- Moving core of an AC solenoid: it drives a small valve spool through a push pin.
- Datum: the fixed pole's flat face, in mm. The front of this part rests at 3 and moves to 0.
- Behind it, a hand plunger's flat end, 12 in diameter, rests at 26.
- It slides in a magnetic steel tube of 18.0 bore. From 0 to 6.5 the tube is a non-magnetic sleeve of 18.1 bore.
- Push pin: diameter 4, on the axis, its knurled end held 6 deep and the rest pointing through the pole.
- Opposing spring: 14 N at rest, 24 N at the pole. The magnet holds with about 115 N.
- The tube is full of mineral oil, which must get past as the part moves.
- It must let go of the pole when the current stops.
- 50 or 60 Hz, continuous duty; 3,000 a year.

This part has to carry alternating flux, pass oil and not stick. I turn it from 430, a magnetic stainless steel that suits the wet tube.

Plated, it is 23 mm long, which fills the space between plunger and pole less the 3 mm stroke. Turned to 17.8 mm, it gets 0.05 mm of non-magnetic electroless nickel, so it runs at 17.9 in the 18.0 bore. The same layer keeps a small gap at the pole, so that residual magnetism does not hold it there. I turn the part to 22.9 mm long, to leave room for the layer on both ends: turned to 23 mm, it would be 23.1 mm long when plated and move 2.9 mm, 0.1 short.

Four slits, 0.8 mm wide, run the full length from the outside to 3.5 mm from the axis. They let the oil through and break up eddy currents. They also leave 1.5 mm of steel round the pin.

The pin's hole is 3.98 mm for a 6 mm press fit, masked during plating, and a 3.8 mm drilling goes 1 mm deeper.

The model, in OpenSCAD:

```openscad
// Armature, standing on its front face: z = 0 is that face, not the pole's, and z points to the plunger.

$fn = 96;

eps = 0.01;
chamfer = 0.5;
armature_d = 17.8;  // plated with 0.05 of non-magnetic nickel
armature_l = 22.9;  // 23 when plated on both ends
slit_w = 0.8;  // four slits pass the oil and break the eddy currents
slit_r = 3.5;
push_pin_d = 4;
push_pin_grip = 6;
knurl_tight = 0.02;

// A standing cylinder with both rims chamfered.
module chamfered_cylinder(d, h, c) {
    r = d / 2;
    rotate_extrude()
        polygon([[0, 0], [r - c, 0], [r, c], [r, h - c], [r - c, h], [0, h]]);
}

// Cuts a round hole up from the bottom face.
module bore(d, depth) {
    translate([0, 0, -eps])
        cylinder(d = d, h = depth + eps);
}

difference() {
    chamfered_cylinder(armature_d, armature_l, chamfer);
    bore(push_pin_d - knurl_tight, push_pin_grip);
    bore(push_pin_d - 0.2, push_pin_grip + 1);
    for (a = [0 : 90 : 270])
        rotate([0, 0, a])
            translate([slit_r, -slit_w / 2, -eps])
                cube([armature_d, slit_w, armature_l + 2 * eps]);
}
```
